A small maze robot of up to 1 kg needs a sprung foot under its tail. The foot hangs 0.3 mm above a level, painted floor and gives way by up to 3.5 mm at 1 mm steps and changes of slope, at 0.54 m/s in any direction. One a year.

Heights are from the floor. The foot slides vertically in a fixed guide:
- a bore of 8.3 mm, up to a step at 12.3 mm, which is the upper stop;
- above the step, a bore of 6.6 mm for the spring;
- a roof from 19.8 to 22.8 mm with a 4.24 mm hole through it.

The spring is 6 mm outside, of 0.4 mm wire. It presses up on the roof and down on the foot, and must be 11 mm long at rest, when it gives 1.5 N. At full travel it gives 2.2 N. A standard E-clip, 0.6 mm thick for a 3.2 mm groove floor, lands on the roof as the lower stop.

The rest position fixes the lengths. An 11 mm spring under a roof at 19.8 mm puts the shoulder at 8.8 mm, and the tip hangs at 0.3, so the head is 8.5 mm long. The same shoulder meets the guide's step after 3.5 mm.

The head is 8 mm across, with 0.15 mm of play a side. Its end is domed by 1 mm, so at rest the rim hangs 1.3 mm up and a 1 mm step meets the curve. The curve is no steeper than 28 degrees, and the step pushes the foot up instead of catching it.

A 3.94 mm shank runs through the spring and the roof. Its groove is 0.7 mm wide and starts 13.9 mm above the shoulder, which lands the clip on the roof at rest. The shank's end has a 0.3 mm chamfer for threading it through.

Acetal slides well on paint and in the guide without grease. Every surface is round about one axis, so I turn it from rod.

CAD program (build123d, mm):

```python
"""Tail skid. The head's shoulder lies on z = 0, which is 8.8 mm above the floor at rest. The shank points up."""

from build123d import *

BASE_T = 2
LEAD_IN = 0.3
SKID_D = 8
SKID_DOME = 1
SKID_SEAT, SKID_PLAY, SKID_SHANK = 4, 0.06, 4.2
SHIM_T = 0.5
GROOVE_D = 3.2
GROOVE_W = 0.7
CLIP_T = 0.6
GROOVE_Z = BASE_T + SHIM_T
TAIL_SKID_H = 8.5
SPRING_FITTED = 11
GUIDE_ROOF = 3
TAIL_GROOVE_Z = SPRING_FITTED + GUIDE_ROOF + CLIP_T - GROOVE_W
TAIL_SHANK = TAIL_GROOVE_Z + SKID_SHANK - GROOVE_Z
ON_FACE = (Align.CENTER, Align.CENTER, Align.MIN)


def ring(outside, bore, length):
    with BuildPart() as made:
        Cylinder(outside / 2, length, align=ON_FACE)
        Hole(bore / 2)
    return made.part


head = TAIL_SKID_H
length = TAIL_SHANK
groove_z = TAIL_GROOVE_Z

shank = (SKID_SEAT - SKID_PLAY) / 2
with BuildPart() as pin:
    with BuildSketch(Plane.XZ):
        with BuildLine():
            Polyline((0, -head), (0, length), (shank - LEAD_IN, length), (shank, length - LEAD_IN), (shank, 0), (SKID_D / 2, 0), (SKID_D / 2, SKID_DOME - head))
            TangentArc((0, -head), (SKID_D / 2, SKID_DOME - head), tangent=(1, 0))
        make_face()
    revolve(axis=Axis.Z)
    with Locations((0, 0, groove_z)):
        add(ring(SKID_D, GROOVE_D, GROOVE_W), mode=Mode.SUBTRACT)

result = pin.part
```
